This rail is the floor of a card slot in a portable picture theatre. It joins two upright panels and carries the pack.

Requirements, from the middle of the body's foot:

- Fill the 30 mm between the panels over their full 405 mm width.
- Take four 6 mm dowels from panel to panel, at x = ±48 and ±144 mm, 7.5 mm up.
- Carry cards of 370 × 275 or 380 × 280 mm, 0.8 kg a pack, and 32 N when the case is jerked.
- Keep the pack within 6 mm of centre, and inside when the case tilts 30° sideways. A card must still pull out by hand at either end.
- The slot's ceiling is at 300 mm, and the taller card must pass beneath it.
- The front panel's window starts at 25 mm; hide at least 8 mm of the card's foot.

300 a year, used indoors.

Holding the pack and letting single cards go are opposite demands, and a shallow bed with sloping ends meets both. Its floor is 382 mm long, 2 mm more than the longer card, so the shorter one can stray 6 mm at most. The ends rise 3 mm at 45°. At rest they hold a pack until the case tilts 45°, while a drawn card rides up the ramp.

The blank is birch plywood, sawn to 405 × 30 × 18 mm and drilled in a jig. The bed is then routed, its ramps with a 45° cutter. The cards stand at 15 mm, so the window hides 10 mm of their foot. Over the lips 282 mm remains, which passes the 280 mm card with 2 mm to spare.

The dowel holes have 4.5 mm of wood below them and 4.5 mm up to the bed.

CAD program (FreeCAD, mm):

```python
"""Bottom rail. The origin is level with the dowels' axes, 7.5 mm above the middle of the body's foot; z points up."""

import FreeCAD as App
import Part
from FreeCAD import Vector

WIDTH = 405
SLOT, RAIL = 30, 15  # rail section; leaves a slot for 370 x 275 or 380 x 280 story cards
BED_L, LIP = 382, 3  # the cards stand between two ramped lips of the bottom rail, which centre and keep them
DOWEL_D = 6
DOWEL_X = [-144, -48, 48, 144]

profile = [
    Vector(x, -SLOT / 2, z)
    for x, z in [
        (-WIDTH / 2, -RAIL / 2),
        (WIDTH / 2, -RAIL / 2),
        (WIDTH / 2, RAIL / 2 + LIP),
        (BED_L / 2 + LIP, RAIL / 2 + LIP),
        (BED_L / 2, RAIL / 2),
        (-BED_L / 2, RAIL / 2),
        (-BED_L / 2 - LIP, RAIL / 2 + LIP),
        (-WIDTH / 2, RAIL / 2 + LIP),
    ]
]
rail = Part.Face(Part.makePolygon(profile + profile[:1])).extrude(Vector(0, SLOT, 0))

dowels = [
    Part.makeCylinder(DOWEL_D / 2, 2 * SLOT, Vector(x, -SLOT, 0), Vector(0, 1, 0))
    for x in DOWEL_X
]

result = rail.cut(dowels)
Part.show(result)
```
